2,000 a year of these carry a lifting table up and down a turning screw. The screw is steel, DIN 103 Tr 30x6 7e, right-handed, with a 20 mm plain tip that the part must pass over. The table's guides keep the part from turning.

From its lower face as zero: the table's bracket rests on it from above and has a 50 mm hole. The customer drills and bolts the joint himself and needs plain metal for that. At the bottom of the travel the part can land on a flat gearbox cover 98 mm across. Every millimetre of height costs travel, so stay within 50 mm.

It moves 30 kN and holds 45 kN at rest, in both directions. Grease is brushed on monthly, and there is dust about. It should wear before the screw does, because it is the cheaper one to change.

Sliding under load against steel, and wearing first, points to tin bronze CuSn12. The shape is round, so it is turned from cast stock. Spigot, bore and thread are cut in one chucking, which keeps the bracket in line with the screw.

Height is set by thread pressure. Each turn bears on π/4 x (30² - 24²) = 254 mm². A 45 mm nut has about 6.8 full turns between its chamfered mouths, so 30 kN gives 17.3 N/mm², within what slow, greased bronze takes. This thread alone holds the table up, so its axial play must be measured at the monthly greasing. At 1.5 mm, a quarter of the pitch, half the thread's thickness is gone and the nut must be changed.

The flange is at the bottom, 78 mm across and 15 mm thick. The bracket sits on top of it, so downward load passes by contact and the bolts see only upward load and the torque that the guides must hold. With a thread friction of 0.15, that torque is 30 kN x 13.5 mm x tan 12.9° = 93 N·m. At 45 kN the shear round the spigot is 45,000 / (π x 50 x 15) = 19 N/mm². The flange is undrilled and leaves a 14 mm wide ring for the customer's bolts. The 50 mm spigot has 9.5 mm of wall outside the thread.

The part in build123d (millimetres):

```python
"""Travelling nut."""

from math import radians, tan
from build123d import *

BREAK = 0.5
CHAMFER = 1
THREAD_CHAMFER = 2
TR_PITCH = 6
TR_ANGLE = 30
NUT_BORE, NUT_ROOT_D, NUT_ROOT_W = 24, 31, 2  # DIN 103 7H
FLANGE_D = 78
FLANGE_T = 15
NUT_D = 50
NUT_H = 45


def turned(outline):
    """Revolves a half section of (diameter, z) points about Z."""
    with BuildPart() as body:
        with BuildSketch(Plane.XZ):
            Polygon([(d / 2, z) for d, z in outline], align=None)
        revolve()
    return body.part


def thread_groove(root_d, open_d, root_w, angle, lead):
    """One right-handed turn of a trapezoidal groove, from +X at z = 0."""
    open_w = root_w + abs(open_d - root_d) * tan(radians(angle / 2))
    with BuildPart() as groove:
        with BuildLine():
            Helix(lead, lead, root_d / 2)
        with BuildSketch(Plane.XZ):
            Polygon((root_d / 2, -root_w / 2), (open_d / 2, -open_w / 2), (open_d / 2, open_w / 2), (root_d / 2, root_w / 2), align=None)
        sweep(is_frenet=True)
    return groove.part


NUT_HUB = [(NUT_D - 2 * CHAMFER, NUT_H), (NUT_D, NUT_H - CHAMFER), (NUT_D, FLANGE_T),
           (FLANGE_D - 2 * BREAK, FLANGE_T), (FLANGE_D, FLANGE_T - BREAK)]
NUT_RIM = [(FLANGE_D, BREAK), (FLANGE_D - 2 * BREAK, 0)]
NUT_LOWER_MOUTH = [(NUT_ROOT_D + 2 * BREAK, 0), (NUT_BORE, THREAD_CHAMFER)]
NUT_UPPER_MOUTH = [(d, NUT_H - z) for d, z in NUT_LOWER_MOUTH]

groove = thread_groove(NUT_ROOT_D, NUT_BORE - 1, NUT_ROOT_W, TR_ANGLE, TR_PITCH)
with BuildPart() as nut:
    add(turned(NUT_HUB + NUT_RIM + NUT_LOWER_MOUTH + NUT_UPPER_MOUTH[::-1]))
    with Locations([(0, 0, z) for z in range(-TR_PITCH, NUT_H + TR_PITCH, TR_PITCH)]):
        add(groove, mode=Mode.SUBTRACT)

result = nut.part
```
